Each of a quadcopter's four rotor drives needs a cover against fingers and knocks. Datum: rotor axis x = y = 0, floor z = 0, the body's arm toward −x; mm.

The drive's deck has a rim of radius 20.2 up to z = 67.5. Two bosses end at z = 69, at (−18.5, ±10.8). M1.7 × 12 screws come up through them with their heads at z = 62, and may each pull 9 N in a crash. A guard lies just outside the rim, up to z = 65.1.

The bearing tube rises on the axis to z = 87.5, with fins out to radius 6 at z = 83. The motor, 12 across, stands at x = −15.4 up to z = 90.2, and must not climb out. Its solder tabs reach z = 92.2, and the leads run to the arm, whose end is at x = −40.85, about 23 wide. The motor sheds about 2.2 W in hover, and 6 W at full thrust, into the propeller's downwash; its bare steel can reaches about 75 °C in hover. Blades sweep above z = 99.8.

We build 200,000 a year.

The motor is taller than everything round it, so I cover the deck with a low teardrop, 43 mm across with its top at z = 85, and raise a narrow hood over the motor alone. The hood ends at z = 96, which leaves 3.8 mm under the blades. A ramp behind it carries the leads down toward the arm.

ABS, injection moulded with a 0.95 mm wall, is light and tough enough for a cover.

Two side windows in the hood, 13 mm long, let the downwash in to the motor. They are cut from above, so cavity and core shut off against each other and no slides are needed. Left open they would also let a finger in: each is 10 mm high, and the can stands only about 2 mm behind the hood's face, at 75 °C, where bare metal can burn within a second. So two upright bars cross each window, in the hood's wall and roof, 1.2 mm wide at the foot and 1 mm at the top, for draft. They leave three gaps of at most 3.7 mm, still cut from above; a fingertip 8 mm thick dips only about 0.5 mm into one. The bars take about a fifth of the opening, but the two walls keep about 150 mm² open, against some 40 mm² in the 1 mm ring between can and hood. A 13 mm eye in the top clears the bearing tube and its fins.

A rib under the hood's roof stops 0.1 mm above the motor and keeps it in its seat. Two bosses reach down to z = 69 and give each screw about 3.3 mm of full thread, so the outside shows no screws.

The part in build123d (millimetres):

```python
"""Pod cover."""

import math
from build123d import *

ROTOR_PITCH = 260
ROTOR_R = ROTOR_PITCH / math.sqrt(2)
THIN = 1.0
DRAFT = 1.0
PLAY = 0.1
PILOT = 1.35
BOSS = 3.4
ARM_END = 143
NECK = ARM_END - ROTOR_R
POD_R, POD_NECK, POD_Z, POD_TOP, POD_SHOULDER, COVER_WALL = 21.5, 11.2, 66, 85, (6.5, 5.6), 0.95
HOOD_R, HOOD_TOP, HOOD_TAIL, HOOD_TAIL_W = (8.6, 7.6), 96, (-35, -25.5), 4.2
HOOD_WINDOW, HOOD_BAR, POD_EYE, POD_VENT = (-20.5, -7.5, 4.4), 1.2, 13, (-38.8, -35.4, 3.2)
DECK_Z, DECK_T, DECK_RIM = 64, 1.2, 67.5
POD_SCREW = (-18.5, 10.8)
MOTOR_L = 25
MODULE = 0.4
PINION_TEETH = 11
GEAR_TEETH = 66
CENTRES = MODULE * (PINION_TEETH + GEAR_TEETH) / 2
MOTOR_Z = DECK_Z + DECK_T
SIDES = (-1, 1)


def lean(height, angle=DRAFT):
    return abs(height) * math.tan(math.radians(angle))


def polar(radius, angle, z=0):
    return Vector(radius, 0, z).rotate(Axis.Z, angle)


def post(d, root, tip, at=(0, 0), draft=0.6):
    """A round boss or core pin from z = root to z = tip, d across at its tip."""
    plane = Plane((*at, root), x_dir=(1, 0, 0), z_dir=(0, 0, tip - root))
    if not draft:
        return Solid.make_cylinder(d / 2, abs(tip - root), plane)
    return Solid.make_cone(d / 2 + lean(tip - root, draft), d / 2, abs(tip - root), plane)


def pin(d, mouth, end, at=(0, 0), lead=0.3, draft=0.6):
    """A bore from z = mouth to z = end, d across under the lead-in at its mouth."""
    way = math.copysign(1, end - mouth)
    corners = [(0, mouth), (d / 2 + lead, mouth), (d / 2, mouth + way * lead), (d / 2 - lean(end - mouth, draft), end), (0, end)]
    return Solid.revolve(Face(Wire.make_polygon([(r, 0, z) for r, z in corners])), 360, Axis.Z).moved(Location((*at, 0)))


def pad(xs, ys, root, tip, corner=0, draft=0.6):
    """A drafted rib, pad or window from z = root to z = tip, of the size xs, ys at its tip."""
    more = lean(tip - root, draft)
    with BuildPart() as made:
        with BuildSketch(Plane.XY.offset(root)):
            with Locations((sum(xs) / 2, sum(ys) / 2)):
                size = (abs(xs[1] - xs[0]) + 2 * more, abs(ys[1] - ys[0]) + 2 * more)
                RectangleRounded(*size, corner + more) if corner else Rectangle(*size)
        extrude(amount=abs(tip - root), dir=(0, 0, tip - root), taper=draft) if tip > root else extrude(amount=tip - root, taper=draft)
    return made.solid()


def span(size, middle=0):
    return (middle - size / 2, middle + size / 2)


def teardrop(radius, tail, tail_half, z, centre=0):
    """A circle about x = centre with two tangents to a square tail at x = tail."""
    reach = math.hypot(tail - centre, tail_half)
    touch = math.degrees(math.atan2(tail_half, tail - centre) - math.acos(radius / reach))
    middle = Vector(centre, 0, z)
    left, right, ends = middle + polar(radius, touch), middle + polar(radius, -touch), [Vector(tail, side * tail_half, z) for side in SIDES]
    return Wire([Edge.make_three_point_arc(right, middle + Vector(radius, 0), left), Edge.make_line(left, ends[1]), Edge.make_line(ends[1], ends[0]), Edge.make_line(ends[0], right)])


def pod_body(inset=0.0, past=0.0):
    """The cover's barrel: upright at its skirt, rounding in toward its flat top."""
    rings, height = [], POD_TOP - POD_Z
    for k in range(6):
        t = k / 5 * (1 - inset / height)
        bulge, slope = 0.12 * t + 0.88 * t ** 3, (0.12 + 2.64 * t * t) / height
        radius, neck = (size - drop * bulge - inset * math.hypot(1, drop * slope) for size, drop in zip((POD_R, POD_NECK), POD_SHOULDER))
        rings.append(teardrop(radius, NECK + 0.15 + lean(t * height, 0.6) - past, neck - past / 5, POD_Z + t * height))
    return Solid.make_loft(rings)


def hood_body(inset=0.0):
    """The hood over the motor, with a ramp down to the arm for its leads."""
    levels = ((POD_TOP - 3, HOOD_R[0], HOOD_TAIL[0]), (HOOD_TOP - inset, HOOD_R[1], HOOD_TAIL[1] - inset * 0.6))
    with BuildPart() as hood:
        add(Solid.make_loft([teardrop(radius - inset, tail + inset * 1.2, HOOD_TAIL_W - inset, z, -CENTRES) for z, radius, tail in levels], True))
        if not inset:
            fillet(hood.edges().group_by(Axis.Z)[-1], 1)
    return hood.solid()


def cover_windows():
    first, last, inner = HOOD_WINDOW
    gap = (last - first - 2 * HOOD_BAR) / 3  # two bars across each hood window keep fingers off the hot motor
    gaps = [span(gap, first + gap / 2 + k * (gap + HOOD_BAR)) for k in range(3)]
    return [*[pad(xs, (side * inner, side * 10), HOOD_TOP + 1, POD_TOP + 1) for side in SIDES for xs in gaps],
            pad(POD_VENT[:2], span(2 * POD_VENT[2]), POD_TOP + 1, POD_TOP - 4), post(POD_EYE, POD_TOP + 1, POD_TOP - 3)]


with BuildPart() as cover:
    add([pod_body(), hood_body()])
    add([pod_body(COVER_WALL, 1), hood_body(COVER_WALL)], mode=Mode.SUBTRACT)
    for side in SIDES:  # screw bosses
        at = (POD_SCREW[0], side * POD_SCREW[1])
        add(post(BOSS - 0.2, POD_TOP, DECK_RIM + 1.5, at, 0.5) & pod_body(THIN / 2))
        add(pin(PILOT, DECK_RIM + 1.5, POD_TOP - 4, at, draft=0.3), mode=Mode.SUBTRACT)
    add(pad(span(THIN, 2.5 - CENTRES), span(7), HOOD_TOP - THIN / 2, MOTOR_Z + MOTOR_L + PLAY))  # keeps the motor down
    add(cover_windows(), mode=Mode.SUBTRACT)

result = cover.part
```
